The top edge of our remote has an arched gap between the two shoulder buttons. This piece closes it flush, and carries a coloured tab that sticks out forward as a styling feature. It sees only handling and the odd drop.

In mm from the remote's centre, heights from its back:
- The gap, half in each shell: open from one shoulder button hinge to the other between z 12.8 and 21.2. Above that it is an arch 36.3 wide, 24.45 high in the middle and 21.35 at its ends.
- The shells' outer edge at the seam, z 17: y 26.5 in the middle, 29.3 at x ±18.
- Two round bosses of the front shell pass down at (±14.5, 22.4). They are 4.0 across at their ends and 4.05 at z 18.4. They end at z 16, 1 mm inside the rear shell's screw wells, whose rims lie at z 17 and are 6.1 across.
- Shoulder button hinges: centres (±20.6, 26.9), radius 2.05.

The tab may reach y 50. It should need no screws of its own. We need 200,000 a year.

The shells already have bosses and wells beside the gap, so they can hold this piece. Two eyes, 1.4 mm thick with 4.24 mm bores, slip over the bosses and rest on the wells at z 17. Closing the remote traps them.

The band is 36.2 mm wide, which leaves 0.45 mm to the shoulder hinge at each side, and it lies 0.15 mm under the arch. Its outside follows the shells' own surface, so it lies flush, except under the tab. There the hollow runs on down through the band's face, and leaves it 0.6 to 1.2 mm back over a width of 16 mm. So the piece as drawn doesn't close the gap flush there, and the hollow must change: its back has to follow the shells' outer edge at the seam, y 26.5 in the middle and 27.05 at x ±8, where it now lies at y 25.8. The band's face then stays whole under the tab, and the wall behind the hollow is 2.5 mm thick, like the band beside it. Its back is a shallow curve, to keep the wall from growing thick toward the ends.

The tab tapers from 19 to 14 mm and reaches y 43. It is hollow from below with 1.5 mm walls, since a solid block 6.3 mm high would sink as it cooled. A small notch stands at each side of its root.

ABS, injection moulded in its own colour, with no paint. The hollow opens downward, in the mould's pull.

The part in CadQuery (millimetres):

```python
"""Top tab. A tab on a band that lies flush in the top edge. Two eyes over the screw bosses hold it."""

import math
import cadquery as cq

DRAFT = 1.0
PAD_WALL, PAD_SEAM_Z, PAD_FACE_Z = 1.5, 17.0, 27.5
PAD_OUTLINE = [  # one half, from the top: (x, y) at the seam, on the face, and on the back
    ((0, 26.5), (0, 22.5), (0, 24.5)), ((9, 27.2), (9, 23), (9, 25)), ((18, 29.3), (18, 24.5), (18, 26)), ((27, 31.2), (26.5, 26), (26, 26.5)),
    ((35, 28.8), (33, 24), (32.5, 24)), ((40.5, 23), (37.5, 19), (36.5, 19)), ((45, 12), (40.5, 10), (39.5, 10)), ((48.6, -2.5), (41.5, -1), (42, -2)),
    ((50, -15), (41.5, -10), (43.5, -13)), ((48.6, -26.5), (40, -17), (43, -21.5)), ((45.5, -31.5), (38, -19.8), (41, -25.3)),
    ((41, -33), (35.5, -21), (38.5, -26.3)), ((35, -31.8), (31.5, -21.3), (34.5, -25.8)), ((27.5, -28), (25.5, -20.5), (28, -23.5)),
    ((20, -24.2), (19, -19.6), (20, -21)), ((10.5, -22.3), (10, -19), (10.5, -19.9)), ((0, -22), (0, -18.9), (0, -19.7))]
PAD_BOSS_D = 4.0
SHELL_SCREWS = [(side * x, y) for x, y in ((14.5, 22.4), (38, -18)) for side in (1, -1)]
TAB_ROOT_W, TAB_TIP_W, TAB_TIP_Y, TAB_TOP_Z = 19.0, 14.0, 43.0, 23.3
BAND_W, BAND_Z, BAND_END_Z, BAND_TOP_Z, BAND_NOTCH = 36.2, 13.0, 21.2, 24.3, (1.2, 2.5)
BAND_BACK_Y, BAND_BACK_R, BAND_EYE_H = 24.0, 56.0, 1.4


def pad_ring(column):
    """One of the remote's outlines, mirrored to a whole ring."""
    half = [cq.Vector(*row[column]) for row in PAD_OUTLINE]
    return half + [cq.Vector(-p.x, p.y) for p in half[-2:0:-1]]


def pillow(front):
    """The solid body of the front or rear shell."""
    seam, flat = pad_ring(0), pad_ring(1 if front else 2)
    depth = PAD_FACE_Z - PAD_SEAM_Z if front else -PAD_SEAM_Z
    last = math.radians(78)
    sections = []
    for turn in (last * n / 5 for n in range(6)):
        rise = math.sin(turn) / math.sin(last)
        share = 0.1 * rise + 0.9 * (1 - math.cos(turn)) / (1 - math.cos(last))
        level = cq.Vector(0, 0, PAD_SEAM_Z + depth * rise)
        points = [a + (b - a) * share + level for a, b in zip(seam, flat)]
        edge = cq.Edge.makeSpline(points, periodic=True, parameters=list(range(len(seam) + 1)))
        sections.append(cq.Wire.assembleEdges([edge]))
    return cq.Workplane(obj=cq.Solid.makeLoft(sections))


def band_window():
    """The arched stretch of the top edge that the tab's band fills."""
    half, end = BAND_W / 2, BAND_W / 2 - 0.1
    return (
        cq.Workplane("XZ", origin=(0, BAND_BACK_Y - 2, 0))
        .moveTo(end, BAND_END_Z)
        .threePointArc((0, BAND_TOP_Z), (-end, BAND_END_Z))
        .lineTo(-half, PAD_SEAM_Z)
        .lineTo(-end, BAND_Z)
        .lineTo(end, BAND_Z)
        .lineTo(half, PAD_SEAM_Z)
        .close()
        .extrude(-10)
    )


def tab_body(inset, z):
    """The tab, or the pocket that lies inset within it, from z up."""
    root, tip = (TAB_ROOT_W / 2 - inset, BAND_BACK_Y + 1 + inset / 2), (TAB_TIP_W / 2 - inset, TAB_TIP_Y - inset)
    plan = (
        cq.Sketch()
        .polygon([root, tip, (-tip[0], tip[1]), (-root[0], root[1]), root])
        .vertices(">Y")
        .fillet(1)
    )
    return cq.Workplane("XY", origin=(0, 0, z)).placeSketch(plan).extrude(TAB_TOP_Z - z - inset, taper=DRAFT)


back = BAND_BACK_R - (BAND_TOP_Z - PAD_SEAM_Z) * math.tan(math.radians(0.6))
band_back = (
    cq.Workplane("XZ", origin=(0, BAND_BACK_Y + BAND_BACK_R, 0))
    .polyline([(0, 2 * PAD_SEAM_Z - BAND_TOP_Z), (back, 2 * PAD_SEAM_Z - BAND_TOP_Z), (BAND_BACK_R, PAD_SEAM_Z), (back, BAND_TOP_Z), (0, BAND_TOP_Z)])
    .close()
    .revolve(360, (0, 0, 0), (0, 1, 0))
)
notches = (
    cq.Workplane("XY", origin=(0, BAND_BACK_Y + 2, BAND_Z))
    .rarray(TAB_ROOT_W + BAND_NOTCH[0], 1, 2, 1)
    .rect(BAND_NOTCH[0], 6)
    .extrude(BAND_NOTCH[1], taper=DRAFT)
)
screws = SHELL_SCREWS[:2]
eyes = (
    cq.Workplane("XY", origin=(0, 0, PAD_SEAM_Z))
    .pushPoints(screws)
    .circle(PAD_BOSS_D / 2 + 1.2)
    .extrude(BAND_EYE_H)
    .pushPoints([(x, y + 4.6 / 2) for x, y in screws])
    .rect(PAD_BOSS_D + 1, 4.6)
    .extrude(BAND_EYE_H)
    .pushPoints(screws)
    .circle(PAD_BOSS_D / 2 + 0.12)
    .cutBlind(BAND_EYE_H)
)

result = (
    pillow(True)
    .union(pillow(False))
    .intersect(band_window())
    .intersect(band_back)
    .union(tab_body(0, PAD_SEAM_Z))
    .cut(tab_body(PAD_WALL, BAND_Z - 1))
    .cut(notches)
    .union(eyes)
)
```
